A fanless bench instrument needs a removable cover that closes its top and both sides. Datum in mm: x from the middle, y back from the front frame's face, z up from the case's underside.

- Front frame: 320 wide, 155 high, corners R3. Its rear edge at y 12 has a rebate 1.8 deep and 4.3 long. The cover continues its outline back to y 320.
- Chassis: 317.2 wide, 154 high, with side walls up to z 22. M3 threads on both sides at y/z 27.3/117.5, 309/117.5, 56.1/13 and 276.1/13.
- Inside the right wall, at y/z: M4 earth wire 130/77.5, M4 wire holder 175/88.5.
- About 7 W must escape, mostly from parts between y 215 and 265. Openings keep out a 12.5 mm probe.
- Mass 1.2 to 1.6 kg, to steady the instrument.
- Room temperature 10 to 40 °C.
- 500 a year, without special tools.

One sheet with two bends closes three sides without a seam. I choose DC01 steel of 1.0 mm, laser cut, bent and powder coated: 0.62 m × 0.308 m × 1 mm × 7850 kg/m³ = 1.5 kg. At 1.2 mm it would be 1.8 kg, and 1.0 mm aluminium would give only 0.5 kg; both miss the mass range.

The bends have an outer radius of 3 mm, to continue the frame's corners. Inside, the cover is 318 mm wide, so it passes the chassis with 0.4 mm a side. Its front edge starts at y 12.2 and lies 4.1 mm deep in the rebate, which hides the cut edge. The sides end 3 mm above the underside and lap the chassis walls by 19 mm.

Each side has 24 upright slots of 30 × 3 mm, from y 184.5 to 275.5, beside the warm parts. Two rows, 40 mm apart, let cool air in low and warm air out high. The eight screw holes are 4 mm, to allow for bending scatter. Paint is masked at the earth stud.

The part in CadQuery (millimetres):

```python
"""Cover.

The origin is the middle of the top sheet's inner face: x 0, y 166.1, z 154 from the brief's datum.
Heights built on FOOT_H or MID_Z count from the bench, 10 mm below the case's underside.
"""

import cadquery as cq

WIDTH, HEIGHT, DEPTH, CORNER_R = 320, 155, 320, 3
FOOT_H = 10
MID_Z = FOOT_H + HEIGHT / 2
COVER_T, CHASSIS_T, PANEL_T = 1, 1.2, 1.5
PLAY = 0.2
PANEL_Y = 4
SEAM_Y = 12
PANEL_BACK = PANEL_Y + PANEL_T
SOCKET_POST = 12
SUB_BACK = PANEL_BACK + SOCKET_POST
SUB_Y = SUB_BACK - CHASSIS_T
SCREW_IN = 11
BASE_L = DEPTH - SEAM_Y - PLAY
BASE_Y = DEPTH - BASE_L / 2
BULKHEAD_SCREW_Y = (SUB_Y + SCREW_IN, DEPTH - SCREW_IN)
HIGH_SCREW, LOW_SCREW, LOW_SCREW_Y = 40, 13, (-110, 110)
VENT, VENT_PITCH, VENTS, VENT_ROWS, VENT_Y = (30, 3), 8, 12, 70, 230
COVER_EARTH = (130, MID_Z)
STUD_D = 4
HOLD_REACH = 11
COVER_MOUNT = (175, COVER_EARTH[1] + HOLD_REACH)


def bent_block(width, length, height, top, radius):
    """A block with its top at the given z and its two top edges along y rounded."""
    return (
        cq.Workplane("XY", origin=(0, 0, top - height))
        .box(width, length, height, centered=(True, True, False))
        .edges("|Y and >Z")
        .fillet(radius)
    )


COVER_L, COVER_Y, COVER_Z = BASE_L, BASE_Y, FOOT_H + HEIGHT - COVER_T
COVER_SCREWS = [(y, MID_Z + HIGH_SCREW) for y in BULKHEAD_SCREW_Y] + [(BASE_Y + y, FOOT_H + LOW_SCREW) for y in LOW_SCREW_Y]
SIDE_H = HEIGHT - CORNER_R

cover = bent_block(WIDTH, COVER_L, SIDE_H, COVER_T, CORNER_R).cut(
    bent_block(WIDTH - 2 * COVER_T, COVER_L, SIDE_H - COVER_T, 0, CORNER_R - COVER_T)
)

# screw holes and vents in both sides
screw_holes = (
    cq.Workplane("YZ")
    .pushPoints([(y - COVER_Y, z - COVER_Z) for y, z in COVER_SCREWS])
    .circle(2)
    .extrude(WIDTH, both=True)
)
vents = (
    cq.Workplane("YZ", origin=(0, VENT_Y - COVER_Y, MID_Z - COVER_Z))
    .rarray(VENT_PITCH, VENT_ROWS, VENTS, 2)
    .slot2D(*VENT, 90)
    .extrude(WIDTH, both=True)
)
stud_holes = (
    cq.Workplane("YZ")
    .pushPoints([(y - COVER_Y, z - COVER_Z) for y, z in (COVER_EARTH, COVER_MOUNT)])
    .circle(STUD_D / 2)
    .extrude(WIDTH)
)

result = cover.cut(screw_holes).cut(vents).cut(stud_holes)
```
